Operators clamp a vacuum gripper with this part, by hand and without tools. Heights count from the clamped gripper's flat face, which is 42 mm across.

A steel spigot of 25.4 mm rises through the middle. From 6.5 to 11.2 mm it carries an M30x1 thread, and that thread's lower end face can serve as a stop. A still disc closes the space at 13.5 mm. To free the gripper its face has to rise 1.7 mm, so the part must make way for that.

The joint between gripper face and spigot has to be tight from -0.98 to +3 bar; O-rings of 1.5 mm cord are in stock. The gripper tilts against the part with 20 Nm, back and forth, and it must not work loose. With the gripper off, a 2.5 mm hexagon key has to pass parallel to the axis, 23 mm from it. Anything for the fingers may reach out to 37 mm. We need 300 a year.

The key fixes the body's diameter: its corner comes to 21.6 mm from the axis, so a 42.5 mm round clears it by 0.3 mm. For grip, three lugs 8 mm wide reach out to 30 mm; if one is in the key's way, the ring is turned a little.

Lugs can't be turned, so the outline is milled from a slice of 6061 bar, and the bore, grooves and thread are cut on the lathe.

The ring is 10.5 mm high. The step above its bore lies 4.1 mm up and meets the thread's end face after 2.4 mm of lift. That covers the gripper's 1.7 mm and the 0.3 mm that the O-ring stands proud, and leaves 0.6 mm under the still disc.

A face groove 1.2 mm deep seals on the gripper, and metal meets metal once the cord is squeezed by 20%. A second groove in the 25.5 mm bore seals on the spigot, and its friction brakes the ring against creeping loose, which is to be tested.

The model, in build123d:

```python
"""Locking ring. Origin in the middle of the face that clamps the gripper."""

import math
from build123d import *

EDGE = 0.3
LEAD_IN = 0.5
GROOVE_W, GROOVE_DEPTH = 2, 1.2  # 20% squeeze
RING_D, RING_T, RING_ROUND = 42.5, 10.5, 1
LUGS, LUG_D, LUG_CIRCLE_R, LUG_BLEND = 3, 8, 26, 5.5
RING_THREAD = 30
RING_PLAY, RING_GROOVE_Z, RING_FLOOR = 0.1, 0.9, 4.1  # its bore slides and seals on the spigot, up to the floor that is its stop
RING_RELIEF_D, RING_RELIEF_W = 30.4, 1.6
FACE_GROOVE_D, FACE_GROOVE_DEPTH = 31, GROOVE_DEPTH  # inner wall, which holds the stretched O-ring; the ring draws the faces together
SPIGOT_D = 25.4
UP = (Align.CENTER, Align.CENTER, Align.MIN)


def rims(part, d, z):
    """The circular edges of a diameter at a height."""
    return part.edges().filter_by(GeomType.CIRCLE).filter_by(lambda e: abs(2 * e.radius - d) < 1e-4 and abs(e.arc_center.Z - z) < 1e-4)


RING_BORE = SPIGOT_D + RING_PLAY
RING_GROOVE_D = SPIGOT_D + 2 * GROOVE_DEPTH


def ring_outline():
    """The locking ring from above: a round with three finger lugs, the first along +X."""
    with BuildSketch(mode=Mode.PRIVATE) as outline:
        Circle(RING_D / 2)
        with PolarLocations(LUG_CIRCLE_R / 2, LUGS):
            SlotCenterToCenter(LUG_CIRCLE_R, LUG_D)
        fillet(outline.vertices().filter_by(lambda v: abs(math.hypot(v.X, v.Y) - RING_D / 2) < 1e-4), LUG_BLEND)
    return outline.sketch


with BuildPart() as ring:
    extrude(ring_outline(), RING_T)
    fillet(ring.edges().filter_by(Plane.XY), RING_ROUND)
    Hole(RING_BORE / 2)
    with Locations((0, 0, RING_FLOOR)):
        Cylinder(RING_THREAD / 2, RING_T, align=UP, mode=Mode.SUBTRACT)
        Cylinder(RING_RELIEF_D / 2, RING_RELIEF_W, align=UP, mode=Mode.SUBTRACT)
    with Locations((0, 0, RING_GROOVE_Z)):
        Cylinder(RING_GROOVE_D / 2, GROOVE_W, align=UP, mode=Mode.SUBTRACT)
    chamfer(rims(ring, RING_BORE, RING_FLOOR), LEAD_IN)
    chamfer(rims(ring, RING_THREAD, RING_T) + rims(ring, RING_BORE, 0), EDGE)
    with BuildSketch():
        Circle(FACE_GROOVE_D / 2 + GROOVE_W)
        Circle(FACE_GROOVE_D / 2, mode=Mode.SUBTRACT)
    extrude(amount=FACE_GROOVE_DEPTH, mode=Mode.SUBTRACT)

result = ring.part
```
